A 42 mm cable loom rises through the hollow base reducer of a welding robot, and this part must keep it away from the grease and from a gear shaft with a 60 mm bore that spins round it at about 1,100 rpm. It turns with the deck above, ±155° at up to 110°/s. Measured down from the deck's top, the deck has a recess 59.5 mm across and 4 mm deep over a 55 mm seat about 12 mm long, a steady with a 55 mm bore lies at 208 to 219 mm, and a fixed rotary seal for a 55 mm shaft at 239 to 247 mm, in a pan that ends at 249 mm; a grommet and a bush will be bought to suit the bore, and 300 sets are built a year.

The seal decides the outside: it needs a smooth, round surface of 55 mm. That points to steel, so the part is turned from drawn C45 tube and ground to 54.96 mm. Deck seat, steady and seal then all use one diameter, ground in one set-up, and the seal runs true.

The bore is 50 mm. It leaves 4 mm all round the loom, which shifts as it twists, and a wall of about 2.5 mm. Outside, 2.5 mm remains to the spinning shaft.

A collar 59 mm across and 4 mm thick fills the deck's recess, so the tube hangs at a fixed height and cannot drop. Retaining compound in the deck seat keeps it from lifting, makes it turn with the deck against the seal's drag, and closes the 0.02 mm gap there to grease. The tube is 254 mm long and ends 5 mm below the pan, so the seal's lip has full contact. The lowest 2 mm taper by 0.5 mm on the radius to lead the tube through the steady.

The part in CadQuery (millimetres):

```python
"""J1 guard tube. z runs up from its lower end; the deck's top is at z = 254."""

import cadquery as cq

PLAY = 0.04  # comes off the diameter of a spigot

PAN_Z = 153
PAN_T = 10
DECK_Z = 392
J1_TUBE_D, J1_TUBE_BORE, J1_TUBE_COLLAR = 55, 50, (59, 4)
J1_TUBE_Z = (PAN_Z - PAN_T - 5, DECK_Z)
J1_TUBE_L, J1_TUBE_R = J1_TUBE_Z[1] - J1_TUBE_Z[0], (J1_TUBE_D - PLAY) / 2

collar, shoulder = J1_TUBE_COLLAR[0] / 2, J1_TUBE_L - J1_TUBE_COLLAR[1]

tube = (
    cq.Workplane("XZ")
    .polyline([
        (J1_TUBE_BORE / 2, 0),
        (J1_TUBE_R - 0.5, 0),
        (J1_TUBE_R, 2),
        (J1_TUBE_R, shoulder),
        (collar, shoulder),
        (collar, J1_TUBE_L),
        (J1_TUBE_BORE / 2, J1_TUBE_L),
    ])
    .close()
    .revolve(360, (0, 0), (0, 1))
)

result = tube
```
